A robot's wrist body swings in a fork. On the left side one part must carry it in the fork's bearing, and also house the bearings of a shaft that runs through the middle.

Distances in mm, outward from the wrist's centre:
- Wrist body: bore 84, ending with a 0.5 lead-in at a face at 50. A recess 100 across lies outside that face, with six M4 threads on a 92 circle.
- Fork bearing: 80 × 100 × 10, from 60.5 to 70.5.
- Shaft bearings: 12 × 28 × 8, from 44 to 52 and from 62.5 to 70.5. The inner one comes on the shaft from inside; the outer one is then pressed on the shaft from outside. Both must slide in their housing. The outer one is located, the inner one floats.
- A thin plate outside, on four M4 screws on a 62 circle, holds the fork bearing and the outer shaft bearing.
- Radial load on the fork bearing: 4.5 kN at peak.
- 60 a year.

Everything here is round and must share one axis, so the part is turned from C45 bar, 26.5 mm long.

A spigot of 83.95 mm enters the wrist's bore for 6 mm, of which its chamfer and the bore's lead-in leave 5 mm to bear. It takes the radial load at 4,500/(84 × 5) = 11 MPa, so the six M4 screws only have to clamp the flange against tilting. The load acts 18.5 mm outside the spigot's middle: 4,500 × 18.5 = 83,000 N mm, or at most 4 × 83,000/(6 × 92) = 600 N a screw, against a preload of about 4 kN in class 8.8. Their flange is 99.5 mm across and 5 mm thick, and lies in the recess.

The journal is 80.012 mm, a press fit for the fork bearing's inner ring, with a shoulder 2 mm high behind it. The two pockets for the shaft's bearings are 28.014 mm, so that each bearing slides in from its own side. The outer pocket is exactly 8 mm deep, and the end plate locates that bearing. The inner pocket is 0.5 mm deeper than its bearing, which leaves it free to float. A lip with a 24 mm bore separates them. Flange holes and threads are drilled in a jig.

CAD program (CadQuery, mm):

```python
"""Trunnion. The origin is the wrist's centre, and z runs outward."""

import cadquery as cq

PITCH = {3: 0.5, 4: 0.7, 5: 0.8, 6: 1, 8: 1.25, 10: 1.5, 12: 1.75, 16: 2, 20: 2.5}
TAP_DRILL = {3: 2.5, 4: 3.3, 5: 4.2, 6: 5, 8: 6.8, 10: 8.5, 12: 10.2, 16: 14, 20: 17.5}
CLEAR = {3: 3.4, 4: 4.5, 5: 5.5, 6: 6.6, 8: 9, 10: 11, 12: 13.5, 16: 17.5, 20: 22}
BORED_PLAY = 0.05
LEAD_IN = 0.5
BEARING_PRESS = 0.012
BEARING_SLIDE, BEARING_FLOAT = 0.014, 0.5  # H7 pockets, for the rings on which the load stands still; end room of the ring that doesn't locate
WAVE_25_IN_Z = 33.5
LEFT_CHEEK = (-71, -60, 78, -20)
WRIST_SEAT = 70
WRIST_BORE = 84
SUPPORT_BEARING, CROSS_BEARING, TRUNNION_SEAT, TRUNNION_PCD = (80, 100, 10), (12, 28, 8), -50, 92
RETAINER_PCD = 62
MITRE_BACK = WRIST_SEAT - WAVE_25_IN_Z


def broken(profile, size=LEAD_IN):
    """An anticlockwise turning profile with its square outer corners chamfered."""
    points = []
    for a, b, c in zip(profile[-1:] + profile, profile, profile[1:] + profile[:1]):
        corner = cq.Vector(*b)
        come, go = corner - cq.Vector(*a), cq.Vector(*c) - corner
        if b[0] and come.normalized().cross(go.normalized()).z > 0.99 and min(come.Length, go.Length) > 2 * size:
            points += [(corner + way.normalized() * size).toTuple()[:2] for way in (come * -1, go)]
        else:
            points.append(b)
    return points


JOURNAL_END = -LEFT_CHEEK[0] - 0.5
CROSS_FLANGE_END = MITRE_BACK + 6
CROSS_BEARING_ZS = (CROSS_FLANGE_END + 1.5, JOURNAL_END - CROSS_BEARING[2])


def make_trunnion():
    (journal, outer, wide), (near, far), pocket = SUPPORT_BEARING, CROSS_BEARING_ZS, (CROSS_BEARING[1] + BEARING_SLIDE) / 2
    journal += BEARING_PRESS
    spigot, face, floor = (WRIST_BORE - BORED_PLAY) / 2, -TRUNNION_SEAT, near + CROSS_BEARING[2] + BEARING_FLOAT
    profile = [
        (pocket, near), (spigot, near), (spigot, face),
        (outer / 2 - 0.25, face), (outer / 2 - 0.25, face + 5),
        (journal / 2 + 2, face + 5), (journal / 2 + 2, JOURNAL_END - wide),
        (journal / 2, JOURNAL_END - wide), (journal / 2, JOURNAL_END),
        (pocket, JOURNAL_END), (pocket, far),
        (pocket - 2, far), (pocket - 2, floor), (pocket, floor),
    ]
    trunnion = cq.Workplane("XZ").polyline(broken(profile)).close().revolve(360, (0, 0, 0), (0, 1, 0))

    flange = cq.Workplane("XY", origin=(0, 0, face + 5))
    trunnion = trunnion.copyWorkplane(flange).polarArray(TRUNNION_PCD / 2, 0, 360, 6).hole(CLEAR[4], 5)

    # Blind threads, drilled three pitches deeper.
    end = cq.Workplane("XY", origin=(0, 0, JOURNAL_END))
    return (
        trunnion
        .copyWorkplane(end).polarArray(RETAINER_PCD / 2, 0, 360, 4).hole(4, 8)
        .copyWorkplane(end).polarArray(RETAINER_PCD / 2, 0, 360, 4).hole(TAP_DRILL[4], 8 + 3 * PITCH[4])
    )


result = make_trunnion()
```
